Needed: the rod that carries a gripper's piston force to its crosshead, 600 a year. Measure from the crosshead's rear face, positive toward the piston.

The crosshead is 8 mm thick with a 7 mm bore; a 3 mm spring pin crosses it at −4. The rod must end flush with its front face, where it strikes a urethane stop. Behind the crosshead the rod slides in a bush of 10.05 mm bore and a 9.75 × 1.8 O-ring, which it enters piston end first. At 27.7 it meets a 0.5 mm washer of 7.3 mm bore, then the piston, whose 7 mm pocket is 2.2 deep. A 1 mm O-ring lies at the pocket's bottom and needs 0.8 mm of height. An M4 screw from behind clamps it all. Forces are 393 N push and 330 N pull. The air may carry moisture.

Moist air and a running seal call for stainless steel. Grade 303 turns easily, and the loads are small. The rod is turned, cross-drilled in a jig, then ground on shank and stub in one holding so that they run true.

The shank is 9.96 mm, with a taper of 0.4 mm over its last 1 mm to open the O-ring without cutting it. The step to the 6.98 mm stub takes the push; the spring pin takes the pull. At the cross hole 18 mm² of steel remain: 330 / 18 = 18 MPa.

The stub is 8 mm long, flush with the crosshead. At the other end a 6.96 mm spigot, 1.9 long, passes the washer and enters the piston by 1.4 mm, which leaves the O-ring its 0.8. The M4 thread is 10 mm deep.

The part in CadQuery (millimetres):

```python
"""Piston rod. Along z from the shoulder that bears on the crosshead."""

import cadquery as cq

EDGE = 0.3  # broken edges and lead-ins
PLAY = 0.04  # running fits
PITCH = {3: 0.5, 4: 0.7, 5: 0.8, 8: 1.25}  # ISO 261 coarse
CROSS_L = 8
ROD_D, ROD_L, ROD_LEAD, ROD_LEAD_L = 10, 27.7, 0.4, 1
STUB_D, STUB_PLAY = 7, 0.02  # the rod's end in the crosshead
ROD_PIN_D = 3
SPIGOT_D, SPIGOT_L = 7, 1.9
ROD_TAP_L, ROD_HOLE_L = 10, 12


def tapped_hole(d, thread_l, hole_l):
    thread = cq.Workplane("XY").circle(d / 2).extrude(-thread_l)
    return thread.union(cq.Workplane("XY").circle((d - PITCH[d]) / 2).extrude(-hole_l))


r, stub, spigot = (ROD_D - PLAY) / 2, (STUB_D - STUB_PLAY) / 2, (SPIGOT_D - PLAY) / 2
end = ROD_L + SPIGOT_L
rod = (
    cq.Workplane("XZ")
    .polyline([
        (0, -CROSS_L), (stub - EDGE, -CROSS_L), (stub, EDGE - CROSS_L), (stub, 0),
        (r - EDGE, 0), (r, EDGE), (r, ROD_L - ROD_LEAD_L), (r - ROD_LEAD, ROD_L),
        (spigot, ROD_L), (spigot, end - EDGE), (spigot - EDGE, end), (0, end),
    ])
    .close()
    .revolve(360, (0, 0, 0), (0, 1, 0))
    .cut(tapped_hole(4, ROD_TAP_L, ROD_HOLE_L).translate((0, 0, end)))
)
pin_hole = (
    cq.Workplane("YZ", origin=(0, 0, -CROSS_L / 2))
    .circle(ROD_PIN_D / 2)
    .extrude(STUB_D, both=True)
)

result = rod.cut(pin_hole)
```
